Water runs down the patrol robot's column and must not get into the electronics where the upper cover surrounds it. We need a seal there, one per robot.

The column is an acrylic tube of 250 outside diameter, which may be 2 mm over or under. The cover's flat top has a 254 hole round it. On that top, an upright-sided plastic ring of 266 inside diameter leaves the seat for your part; the ring is 3 high, with free space above.

There is a second job. For service, the cover is pushed 200 up the column by hand and should stay there by itself. It weighs 24 N with what it carries. One person should manage the push, so keep it below 200 N. Acrylic scratches easily, and some solvents crack it.

A close-fitting hard ring, even one cut to its own tube, could scratch the acrylic and wouldn't follow a tube that is a little out of round. Firm closed-cell EPDM foam follows the tube, takes up no water and doesn't scratch. A flat ring cut by laser from 5 mm sheet needs no tool.

The outside is 265, which drops into the 266 ring. Each seal is cut for its own tube: the tube is measured first, and the bore is made 2.8 smaller. That is 247.2 for a nominal tube, 245.2 for one 2 under and 249.2 for one 2 over. Every tube then squeezes the foam by 1.4 all round, so it wipes the column in every case.

The same squeeze holds the cover up, but only if the seal is bonded to the cover's flat top: the raised cover hangs on it, and nothing above keeps it in its seat. The bond also stops the tube from merely pushing the foam out into the 0.5 of play round it. The adhesive must be solvent-free, for the acrylic's sake, and suit EPDM. The contact band is 3.14 x 250 x 5 = 3,900 mm². At some 0.06 MPa and a friction of 0.6, that grips with about 140 N. This holds the cover's 24 N, and the push up is about 165 N. With a fixed bore of 247.2, the thinnest tube would give a grip of about 40 N, the thickest about 240. With the cover's weight, the thickest would take a push of about 265 N, which misses the 200 N limit by 65. That is why the bore follows the tube. On the thickest tube the foam is then 7.9 wide instead of 8.9, and so a little stiffer: it grips with about 160 N, and the push is about 185 N, within the limit. On the thinnest it is 9.9 wide and grips with about 125 N, which still holds the cover. All are estimates, to be tested on real tubes. The model below shows the seal for a nominal tube; for any other, the measured diameter goes in as COLUMN_D.

The model, in CadQuery:

```python
"""Neck seal. Wipes the column, and turns the water that runs down it out over the neck. Its grip keeps the raised shell up.

It is bonded to the cover's flat top with a solvent-free adhesive that suits EPDM."""

import cadquery as cq

COLUMN_D = 250  # measured on this seal's own tube before it is cut, 248 to 252; here a nominal one
FAIRING_RING_RS = (133, 158.6)
RING_PAD_T = 5
RING_PAD_SQUEEZE = 1.4
outer = 2 * FAIRING_RING_RS[0] - 1
bore = COLUMN_D - 2 * RING_PAD_SQUEEZE
height = RING_PAD_T

result = cq.Workplane("XY").circle(outer / 2).circle(bore / 2).extrude(height)
```
